- Base of an indoor drop tester; 60 a year.
- Datum: centre line (y = 0) and root face of the tester's arm (x = 0); x rearward, y towards cabinet, mm.
- M8 screws from below: posts (-475/170, ±330), column (170, 0), shafts (48, ±100).
- From above: M8 (130, ±100); M10 through-bolts (-2, ±54); M6 cabinet (-272/8, 470/580); M5 hood (72.75/142.75, ±291).
- M4 earth, lug on the underside: (-152, 430).
- Castors below, 73 mm square, 5 thick, M6×12 on 58×58: (-458/160, ±286), (-2, 0), (-200, 0), (-132, 570).
- Trays below, M5: (-231/-73, 247/484), (-57/163, 126/214).
- 50 mm lead openings: (155, 170), (-150, 385), (-190, 480), (-115, 480).
- Finger access beneath a slab: (-320/-110, -283.5).
- Shock: 2.2 kN down at (-2, 0).

One flat plate can carry everything if it is thick enough to hold threads. I use 8 mm S235, laser cut, then drilled and tapped, and powder coated. For coating, the threads are plugged and a 12 mm circle round the M4 hole is masked on the underside, so that the earth lug sits on bare steel. The castors' M6×12 screws pass 5 mm of castor plate and get 7 mm of thread, so no loose nuts are needed there.

The main area runs from x = -495 to 197, which just covers the corner castor plates, and over y = ±350. A tongue 326 mm wide reaches y = 610 to carry the cabinet and its castor. Corners have a 4 mm radius.

The 2.2 kN shock lands above a castor, so the plate does not have to span that load. Screws that come from below into posts, column and shafts get clearance holes; the hood, cabinet, castor and tray screws get threads. Finger access uses the same 50 mm hole size as the leads.

CAD program (build123d, mm):

```python
"""Deck."""

from build123d import *

Z = Vector(0, 0, 1)
BOTH = (-1, 1)
CLEAR = {3: 3.4, 4: 4.5, 5: 5.5, 6: 6.6, 8: 9, 10: 11}
DECK_T = 8
DECK_R = 4
STONE_GAP = 1.5
FINGER_NOTCH, FINGERS_X, FINGER_HOLE = (90, 25), (-320, -110), 50  # notches in the slab's edge at the door, and holes in the deck to get under it
CABLE_HOLE = 50
PROFILE = 40
HALF = PROFILE / 2
FRONT_X = -475
REAR_X = 170
SIDE_Y = 330
STONE_Y = SIDE_Y - HALF - STONE_GAP
DECK_REAR = 197  # far enough back to cover the castors' plates
ROOT_T = 16
STRIKER_PROUD = 20
SHAFT_X = 48
SHAFT_Y = 100
ABSORBER_X = (ROOT_T - STRIKER_PROUD) / 2
FOOT_BOLT = 54
SOLE_BOLT_X = 130
SHEET = 1.5
HOOD_X = 25
HOOD_Y = 308
HOOD_D = REAR_X + HALF - 1 - HOOD_X
CHEEK_BOLT = (35, 17)
CHEEK_W = HOOD_D - SHEET
CHEEK_X = HOOD_X + SHEET + CHEEK_W / 2
CABINET_X, CABINET_W, CABINET_Y = -132, 306, 430
CABINET_D = 175
CABINET_BOLTS = [(x * 140, y) for x in BOTH for y in (40, 150)]
DECK_EARTH = (-152, 430)
CABLE_HOLES = [(155, 170), (-150, 385), (-190, 480), (-115, 480)]  # under the hood, before the cabinet, in it
TRAY_FLANGE = 16
TRAY_BOLT = 9
LONG_TRAY, CROSS_TRAY = (140, 374), (70, 270)  # width and length
LONG_TRAY_AT = (-152, CABLE_HOLES[0][1] - CROSS_TRAY[0] / 2)
CROSS_TRAY_AT = (LONG_TRAY_AT[0] + LONG_TRAY[0] / 2, CABLE_HOLES[0][1])
TRAY_MOUTH = CROSS_TRAY[0] + TRAY_FLANGE + 1
LONG_TRAY_HOLES, CROSS_TRAY_HOLES = ([(s * (w / 2 + TRAY_BOLT), y) for s in BOTH for y in (first, length - 25)]
                                     for (w, length), first in ((LONG_TRAY, TRAY_MOUTH + 25), (CROSS_TRAY, 25)))
FRONT_CASTOR, REAR_CASTOR, ANVIL_CASTOR = (-458, 286), (160, 286), -200  # as far out as the post screws let them; one under the slab, where specimens land
CASTORS = [(x, s * y) for x, y in (FRONT_CASTOR, REAR_CASTOR) for s in BOTH] + [(ABSORBER_X, 0), (ANVIL_CASTOR, 0), (CABINET_X, 570)]
CASTOR_BOLT = 29
CASTOR_HOLES = [(u * CASTOR_BOLT, v * CASTOR_BOLT) for u in BOTH for v in BOTH]
TONGUE = (CABINET_W + 20, CABINET_Y + CABINET_D + 5)
LOW = (Align.CENTER, Align.CENTER, Align.MIN)
CUT = Mode.SUBTRACT


def holes(mouths, way, d, depth):
    with Locations(*[Plane(p, z_dir=way) for p in mouths]):
        Cylinder(d / 2, depth, align=LOW, mode=CUT)


def prism(plane, corners, length, mode=Mode.ADD, radius=0):
    with BuildSketch(plane, mode=Mode.PRIVATE) as outline:
        with BuildLine():
            Polyline(corners, close=True)
        make_face()
        if radius:
            fillet(outline.vertices(), radius)
    extrude(outline.sketch, length, dir=plane.z_dir, mode=mode)


def deck_outline():
    x0, x1, y, (w, end) = FRONT_X - HALF, DECK_REAR, SIDE_Y + HALF, TONGUE
    return [(x0, -y), (x1, -y), (x1, y), (CABINET_X + w / 2, y), (CABINET_X + w / 2, end), (CABINET_X - w / 2, end), (CABINET_X - w / 2, y), (x0, y)]


POSTS = [(x, s * SIDE_Y) for x in (FRONT_X, REAR_X) for s in BOTH]
FOOT_BOLTS = [(ABSORBER_X, s * FOOT_BOLT) for s in BOTH]
CHEEK_SCREWS = [(CHEEK_X + u * CHEEK_BOLT[0], s * (HOOD_Y - CHEEK_BOLT[1])) for s in BOTH for u in BOTH]
CABINET_SCREWS = [(CABINET_X + x, CABINET_Y + y) for x, y in CABINET_BOLTS]
CASTOR_SCREWS = [(x + u, y + v) for x, y in CASTORS for u, v in CASTOR_HOLES]
TRAY_SCREWS = [(LONG_TRAY_AT[0] + u, LONG_TRAY_AT[1] + v) for u, v in LONG_TRAY_HOLES] + [(CROSS_TRAY_AT[0] + v, CROSS_TRAY_AT[1] - u) for u, v in CROSS_TRAY_HOLES]
DECK_HOLES = [
    (CLEAR[8], POSTS + [(REAR_X, 0)] + [(SHAFT_X, s * SHAFT_Y) for s in BOTH]), (CLEAR[10], FOOT_BOLTS), (CABLE_HOLE, CABLE_HOLES),
    (FINGER_HOLE, [(x, FINGER_NOTCH[1] - STONE_Y) for x in FINGERS_X]),
]
DECK_THREADS = {
    4: [DECK_EARTH],
    5: CHEEK_SCREWS + TRAY_SCREWS,
    6: CABINET_SCREWS + CASTOR_SCREWS,
    8: [(SOLE_BOLT_X, s * SHAFT_Y) for s in BOTH],
}

with BuildPart() as deck:
    prism(Plane.XY, deck_outline(), DECK_T, radius=DECK_R)
    for d, places in [*DECK_HOLES, *DECK_THREADS.items()]:
        holes(places, Z, d, DECK_T)

result = deck.part
```
